Behind the punches of a stamping die lies a plate that takes their thrust and passes it to a soft steel shoe. The hardest case is two coining punches, each pushing with 18 kN on a head of about 36 mm². Four shoulder bolts, 10 mm in diameter with 16 mm heads, hang a moving plate below; their heads stop on this plate's upper face, their shanks are 50 mm long, and 34 mm of that is taken up beneath it. From the centre, x across the feed and y along it, the bolts are at (±66, ±120), 19.2 mm springs at (±47, ±44) and (±36, ±108), M8 screws at (±44, ±136) and (±66, 0), and 8 mm dowels at (−28, −136) and (28, 130). The punch plate is 155 x 300 mm. Twenty are built a year.

A coining punch presses with 18,000 / 36 = 500 MPa. The soft shoe would dent under that, and the coined depth would drift. This plate is therefore O1, milled and drilled, then hardened and ground on both faces.

The bolts settle the thickness: 50 − 34 = 16 mm. Their holes are 10.5 mm, so each 16 mm head bears on a ring of (16² − 10.5²) x pi / 4 = 114 mm² of hard steel, which suits a face that is struck at every stroke.

The outline matches the punch plate at 155 x 300 mm. Nothing is located here, so all holes are clearances: 20.5 mm for the springs, 9 mm for the screws and 8.5 mm for the dowels. There are no openings behind the punches, which keeps their support solid. Two 6 mm holes, 8 mm deep, in one end face take a bar for prying the plates apart.

The part in OpenSCAD (millimetres):

```openscad
// Punch backing.

$fn = 96;
eps = 0.01;

PLATE_W = 155;
PLATE_L = 300;
PLATE_EDGE = 0.5;
HOLDER_BACK_T = 16;

function mirrored(x, y) = [for (sx = [-1, 1], sy = [-1, 1]) [sx * x, sy * y]];

BOLTS = mirrored(66, 120);
BOLT_HOLE_D = 10.5;
SPRINGS = concat(mirrored(47, 44), mirrored(36, 108));
SPRING_HOLE_D = 20.5;
SCREW_HOLE_D = 9;
DOWEL_ROOM_D = 8.5;
HOLDER_SCREWS = concat(mirrored(44, 136), [[-66, 0], [66, 0]]);
HOLDER_DOWELS = [[-28, -136], [28, 130]];  // the dowels fit one way round
PRY_X = [-66, 66];
PRY_Z = 5;
PRY_D = 6;
PRY_DEPTH = 8;

module outline(width, length, edge, inset = 0) {
    offset(r = 2 * edge - inset)
        square([width - 4 * edge, length - 4 * edge], center = true);
}

module slab(width, length, thick, edge) {
    hull() {
        linear_extrude(thick)
            outline(width, length, edge, inset = edge);
        translate([0, 0, edge])
            linear_extrude(thick - 2 * edge)
                outline(width, length, edge);
    }
}

module holes(places, d, depth) {
    for (p = places)
        translate([p[0], p[1], -eps])
            cylinder(d = d, h = depth + 2 * eps);
}

difference() {
    slab(PLATE_W, PLATE_L, HOLDER_BACK_T, PLATE_EDGE);
    holes(SPRINGS, SPRING_HOLE_D, HOLDER_BACK_T);
    holes(BOLTS, BOLT_HOLE_D, HOLDER_BACK_T);
    holes(HOLDER_SCREWS, SCREW_HOLE_D, HOLDER_BACK_T);
    holes(HOLDER_DOWELS, DOWEL_ROOM_D, HOLDER_BACK_T);
    for (x = PRY_X)
        translate([x, -PLATE_L / 2 - eps, PRY_Z])
            rotate([-90, 0, 0])
                cylinder(d = PRY_D, h = PRY_DEPTH + eps);
}
```
